- Seat for a gear rack and one guide rail on the front of a robot's steel column, made true after welding.
- Datum: the column's front face and its vertical centreline. Rail and rack both lie left of that line, seen from the front.
- Rail: 45 mm wide, 2,580 long, centred 107 mm from the centreline, underside 17 mm off the face; 24 M12 screws at 105 mm pitch.
- Rack: 2,300 mm long, its middle 48 mm below the rail's, its back 62 mm from the centreline, underside 22 mm off the face; 18 M8 screws at 128 mm pitch, 53 mm from the centreline.
- The carriage's ball blocks, each 139 mm long, span 424 mm and travel 2,000 mm, half of it each way from the rail's middle. Past either end they can run 68 mm further, until a buffer is pushed home. They must always have support beneath.
- Rack thrust: 9 kN along the column, with 3.3 kN pushing the rack away from its pinion.
- The shop's longest machine cuts about 2.45 m in one clamping.
- 100 a year.

Rail and rack must lie parallel, so one bar carries both. It is 85 × 25 mm S235 flat bar, welded along both edges. Only then are its seats milled, because welding would pull finished ones out of line.

The length follows from two limits. The blocks cover 2,000 + 424 = 2,424 mm, and one clamping allows about 2,450. At 2,436 mm every block is supported over the stroke, and each rail end stands 72 mm beyond. With a buffer pushed home the support is only partial: the end blocks then reach 1,000 + 212 + 68 = 1,280 mm from the middle and hang 62 mm past the pad, on bare rail, though their middles are still 7.5 mm inside its end. That misses the brief. Full support there takes 2,560 mm, more than one clamping allows. So the rail's seat must run on by 62 mm at each end, under the rail only, and the column must be shifted once to mill the last 110 mm, lined up on the finished seat and shoulder.

A 22.5 mm wide shoulder is left at the full 25 mm between the seats. It stands 8 mm over the rail's seat and 3 mm over the rack's, so both locate against it, and it takes the force that pushes the rack off the pinion. The rack's seat stops short of the teeth. All threads go right through the pad.

CAD program (CadQuery, mm):

```python
"""Rack pad. Seat of the rack and of one guide rail, one on each side of its shoulder.

x runs up the column from the rail's middle, y to the left from the column's centreline, and z out from its front face.
"""

import math
import cadquery as cq

LIFT_DOWN = 1085
LIFT_UP = 915
RAIL_Y = 107
RAIL_W = 45
RAIL_PITCH = 105
RAIL_HOLES = 24
PAD_STOCK = 25
RAIL_SEAT = 17
RACK_SEAT = 22
RACK_PAD_W = 85
PAD_L = 2436
LIFT_MODULE = 3
LIFT_TEETH = 24
RACK_BACK = 26
RACK_HOLE_Y = 17
RACK_PITCH = 128
RACK_HOLES = 18
RACK_Y = LIFT_MODULE * LIFT_TEETH / 2
CARRIAGE_Z = 1744.5
LIFT_Z = 1640
RAIL_Z, RACK_Z = CARRIAGE_Z + (LIFT_UP - LIFT_DOWN) / 2, LIFT_Z - 3 * math.pi * LIFT_MODULE


def row(pitch, count):
    return [(k - (count - 1) / 2) * pitch for k in range(count)]


RAIL_SCREWS = [(x, RAIL_Y) for x in row(RAIL_PITCH, RAIL_HOLES)]
RACK_SCREWS = [(RACK_Z - RAIL_Z + x, RACK_Y + RACK_HOLE_Y) for x in row(RACK_PITCH, RACK_HOLES)]
RAIL_IN, RAIL_OUT = RAIL_Y - RAIL_W / 2, RAIL_Y + RAIL_W / 2

pad = (
    cq.Workplane("YZ")
    .moveTo(RAIL_OUT - RACK_PAD_W, 0)
    .lineTo(RAIL_OUT, 0)
    .lineTo(RAIL_OUT, RAIL_SEAT)
    .lineTo(RAIL_IN, RAIL_SEAT)
    .lineTo(RAIL_IN, PAD_STOCK)
    .lineTo(RACK_Y + RACK_BACK, PAD_STOCK)
    .lineTo(RACK_Y + RACK_BACK, RACK_SEAT)
    .lineTo(RAIL_OUT - RACK_PAD_W, RACK_SEAT)
    .close()
    .extrude(PAD_L / 2, both=True)
)

front = cq.Workplane("XY", origin=(0, 0, PAD_STOCK))
pad = pad.copyWorkplane(front).pushPoints(RACK_SCREWS).hole(8)
pad = pad.copyWorkplane(front).pushPoints(RAIL_SCREWS).hole(12)

result = pad
```
